Drawers in our store run on ball slides between the walls of a welded cabinet. The walls end up closer or further apart from one weldment to the next, but each slide wants 0.2 to 0.5 mm of side float. Please design a packing piece for between the tray's side and the slide.

The slide's inner rail is flat, 740 long and 35.6 high. Four M5 screws go through the tray's side into it, at −310, −60, 60 and 310 from its middle, on its centre line; the rail's holes scatter by 0.7 over its length. The nominal gap to be packed, with each slide's float already taken off, is 1 mm. It may come out anywhere from 0.5 to 2.

A full drawer weighs 107 kg on two slides. Two pieces per drawer, ten per cell: 250 a year.

Weld scatter can't be designed out cheaply, so it is measured and packed. The shim comes in thicknesses from 0.5 to 2 mm, with 1 mm nominal, and is chosen for each drawer.

One long strip takes all four screws. Loose washers would have to be held in place at each screw, and would leave the rail unsupported between them.

The strip is 650 × 28 mm with 3 mm corners. It runs 15 mm past the outer screws and stays inside the rail's 35.6 mm height, so nothing sticks out to catch. The screws clamp it flat between tray and rail.

The holes are Ø6 for M5: with the scatter of the rail's holes, tighter ones could keep the last screw from starting.

S235 sheet, laser cut and zinc plated, does the job, as the strip is clamped and passes the drawer's weight on by friction.

CAD program (build123d, mm):

```python
"""Slide shim."""

from build123d import *

X, Y, Z = Vector(1, 0, 0), Vector(0, 1, 0), Vector(0, 0, 1)
UP = (Align.CENTER, Align.CENTER, Align.MIN)
TRAY_SCREWS = (-310, -60, 60, 310)
TRAY_SCREW_HOLE = 6  # for M5, in tray and shim: the bought slide's holes scatter by 0.7 over its length
SLIDE_SHIM = 1  # chosen from 0.5 to 2 to suit the welded cabinet, so that each slide has 0.2 to 0.5 of float


def facing(at, way):
    way = Vector(way)
    return Plane(Vector(at), x_dir=Y if abs(way.X) > 0.9 else (X - way * way.X), z_dir=way)


def barrel(at, way, d, length, end=None, mode=Mode.ADD):
    """A cylinder, or a cone that ends `end` across, from `at` along `way`."""
    with Locations(facing(at, way)):
        Cylinder(d / 2, length, align=UP, mode=mode) if end is None else Cone(d / 2, end / 2, length, align=UP, mode=mode)


def rounded(width, height, corner, centre=(0, 0)):
    with BuildSketch() as shape:
        with Locations(centre):
            RectangleRounded(width, height, corner)
    return shape.sketch


with BuildPart() as shim:
    extrude(rounded(2 * TRAY_SCREWS[-1] + 30, 28, 3), SLIDE_SHIM, dir=Z)
    for y in TRAY_SCREWS:
        barrel((y, 0, 0), Z, TRAY_SCREW_HOLE, SLIDE_SHIM, mode=Mode.SUBTRACT)

result = shim.part
```
